Ten times a year a small quadcopter needs the pedestal that joins its body to the claw it hangs from, with the claw's servo inside. Measure from the centre of its underside, x across and y to the tail.

Four M2 studs rise 2.5 mm from the body at (±26.5, 0) and (0, ±28). The claw's deck lies at z 27.5, with M2 screws from above at (±24.3, ±3). The servo is 40 × 20 mm, centred at x 0, z 16, and must go in and out from the front with its lead on. Its flange seats at y −11, with M3 screws at x ±24.25, z 11 and 21. The lead leaves its left side (−x) through a boot 2 mm proud and 4.6 mm tall, centred at y 13, z 16, and must be kept from the rotors on its way to the tail. Warm air from the boards below rises at the centre. The claw pulls up with 12 N.

The pull is only 3 N a screw, so the servo and the screws set the shape. It is a PETG print, built up from its foot, with heat-set inserts for every screw.

The foot is a 3 mm diamond, about 84 × 67 mm, that reaches all four studs. Two frames, 8 mm wide, stand 40.6 mm apart and leave 0.3 mm at each end of the servo. Eight millimetres also leaves about 2 mm of plastic to the left and right of the M3 inserts. Windows lighten the frames, and buttresses brace them from outside.

A notch 4.5 mm deep runs the full length of the left frame's inner face, so the boot slides through with the servo. It passes only 1 mm from the two M3 inserts there, so melt those in slowly and pare off any bulge in the notch before the servo goes in. Three open clips with a 4 mm eye lead the wires down that frame and across the foot. A 14 mm hole lets the warm air out under the servo, which sits 3 mm above the foot.

CAD program (build123d, mm):

```python
"""Claw base. A diamond foot with two open frames that hold the servo and carry the deck.

The foot's underside is z = 0. SERVO_Z, DECK_Z and the clips' heights count from under the craft's battery strap, where that underside is at BACK_Z.
"""

from math import atan2, degrees
from build123d import *

M2 = 2
M2_INSERT, M2_INSERT_L = 3, 3
M3_INSERT = 4
LEAD_IN = 0.3
STRAP_T, BATTERY_H, PAD_T = 1, 21, 1
BOTTOM_T = 2
TOP_T = 2.5
BOTTOM_Z = STRAP_T + BATTERY_H + PAD_T
RING_Z = BOTTOM_Z + BOTTOM_T
BODY_H = 23
TOP_Z = RING_Z + BODY_H
BACK_Z = TOP_Z + TOP_T
VENT_D = 14
POST_X = 26.5
POST_Y = 28
POSTS = [(POST_X, 0), (0, POST_Y), (-POST_X, 0), (0, -POST_Y)]
BASE_T, BASE_TIP_X, BASE_TIP_Y, BASE_SPARE = 3, 43, 33, 37.5
SERVO_HOLES = (48.5, 10)
SERVO_Y = -11
SERVO_Z = 66.5
SERVO_AT = [(s * SERVO_HOLES[0] / 2, SERVO_Z + t * SERVO_HOLES[1] / 2) for s in (-1, 1) for t in (-1, 1)]
FRAME_X, FRAME_W, FRAME_BACK = 20.3, 8, 10
CLIP_EYE, CLIP_WALL, CLIP_MOUTH, CLIP_L = 4, 1.4, 1.4, 4.5  # clips for the servo's lead
CLIP_X, CLIP_Z, FOOT_CLIP = -FRAME_X - FRAME_W - 3, (73.5, 62.5), (-11, 21, 56)
NOTCH_DEPTH, NOTCH_MOUTH, NOTCH_FLOOR = 4.5, 6.2, 3.4  # the way of the boot and lead through the left frame
DECK_Z = 78
DECK_AT = [(s * (FRAME_X + FRAME_W / 2), y) for s in (-1, 1) for y in (-3, 3)]  # the deck's screws
UP = (0, 0, 1)
DOWN = (0, 0, -1)
AFT = (0, 1, 0)
LEFT = (-1, 0, 0)
RIGHT = (1, 0, 0)
ON_BASE = (Align.CENTER, Align.CENTER, Align.MIN)


def facing(point, way):
    """The place whose z axis leaves the point along that way."""
    return Plane(point, z_dir=way).location


def block(xs, ys, zs, mode=Mode.ADD):
    """A box between three pairs of faces."""
    with Locations(tuple(sum(pair) / 2 for pair in (xs, ys, zs))):
        Box(*(abs(b - a) for a, b in (xs, ys, zs)), mode=mode)


def pegs(points, way, d, length, mode=Mode.ADD):
    """Cylinders that start at the points and run that way."""
    with Locations(*[facing(point, way) for point in points]):
        Cylinder(d / 2, length, align=ON_BASE, mode=mode)


def bores(points, way, d, depth, lead=0):
    """Holes from the points inward, with a 45 degree lead-in or countersink."""
    pegs(points, way, d, depth, Mode.SUBTRACT)
    if lead:
        with Locations(*[facing(point, way) for point in points]):
            Cone(d / 2 + lead, d / 2, lead, align=ON_BASE, mode=Mode.SUBTRACT)


def insert_holes(points, way, depth, d=M2_INSERT):
    """Seats for heat-set inserts, with room for the melt under them."""
    bores(points, way, d, depth, LEAD_IN)


def level(spots, z):
    return [(x, y, z) for x, y in spots]


height, outer = DECK_Z - BACK_Z, FRAME_X + FRAME_W
with BuildPart() as part:
    with BuildSketch() as plan:
        quarter = [(BASE_TIP_X + 2, 0), (outer - 3, 13.5), (7, BASE_TIP_Y - 5)]
        half = [*quarter, (0, BASE_TIP_Y + 2.5), *[(-x, y) for x, y in quarter[:0:-1]]]
        Polygon(*half, *[(-x, -y) for x, y in half], align=None)
        fillet(plan.vertices(), 4)
    extrude(amount=BASE_T)
    chamfer(part.faces().sort_by(Axis.Z)[-1].edges(), 0.5)
    for s in (-1, 1):
        block((s * FRAME_X, s * outer), (SERVO_Y, FRAME_BACK), (0, height))
        block((s * FRAME_X, s * outer), (SERVO_Y + 4.5, FRAME_BACK - 5), (BASE_T + 6, height - 5), Mode.SUBTRACT)
        with BuildSketch(Plane.XY.offset(BASE_T)):
            Polygon(*[(s * x, s * y) for x, y in ((outer, -8), (BASE_SPARE - 3.5, -4), (BASE_SPARE - 3.5, 4), (outer, 8))], align=None)
        with BuildSketch(Plane.XY.offset(BASE_T + 6)):
            Polygon(*[(s * x, s * y) for x, y in ((outer, -8), (outer + 0.4, -4), (outer + 0.4, 4), (outer, 8))], align=None)
        loft(ruled=True)  # buttress
    with BuildSketch(Plane.XZ.offset(-FRAME_BACK)):  # the servo slides in and out from the front with its lead on
        with Locations((-FRAME_X - NOTCH_DEPTH / 2, SERVO_Z - BACK_Z)):
            Trapezoid(NOTCH_MOUTH, NOTCH_DEPTH, degrees(atan2(NOTCH_DEPTH, (NOTCH_MOUTH - NOTCH_FLOOR) / 2)), rotation=90)
    extrude(amount=FRAME_BACK - SERVO_Y, mode=Mode.SUBTRACT)
    clips = [Plane((CLIP_X, SERVO_Y, z - BACK_Z), x_dir=LEFT, z_dir=AFT) for z in CLIP_Z]
    for place in [*clips, Plane((FOOT_CLIP[0] - CLIP_L / 2, FOOT_CLIP[1], FOOT_CLIP[2] - BACK_Z), x_dir=UP, z_dir=RIGHT)]:
        with BuildSketch(place):
            Circle(CLIP_EYE / 2 + CLIP_WALL)
            Rectangle(CLIP_EYE / 2 + CLIP_WALL, CLIP_EYE + 2 * CLIP_WALL, align=(Align.MAX, Align.CENTER))
            Circle(CLIP_EYE / 2, mode=Mode.SUBTRACT)
            Rectangle(CLIP_EYE, CLIP_MOUTH, align=(Align.MIN, Align.CENTER), mode=Mode.SUBTRACT)
        extrude(amount=CLIP_L)
    insert_holes([(x, SERVO_Y, z - BACK_Z) for x, z in SERVO_AT], AFT, 4.5, M3_INSERT)
    insert_holes(level(DECK_AT, height), DOWN, M2_INSERT_L + 1)
    insert_holes(level(POSTS, 0), UP, M2_INSERT_L + 1)
    bores([(0, 0, 0)], UP, VENT_D, BASE_T)  # the boards' cooling air leaves under the servo
    bores(level([(-BASE_SPARE, 0), (BASE_SPARE, 0)], 0), UP, M2, BASE_T)

result = part.part
```
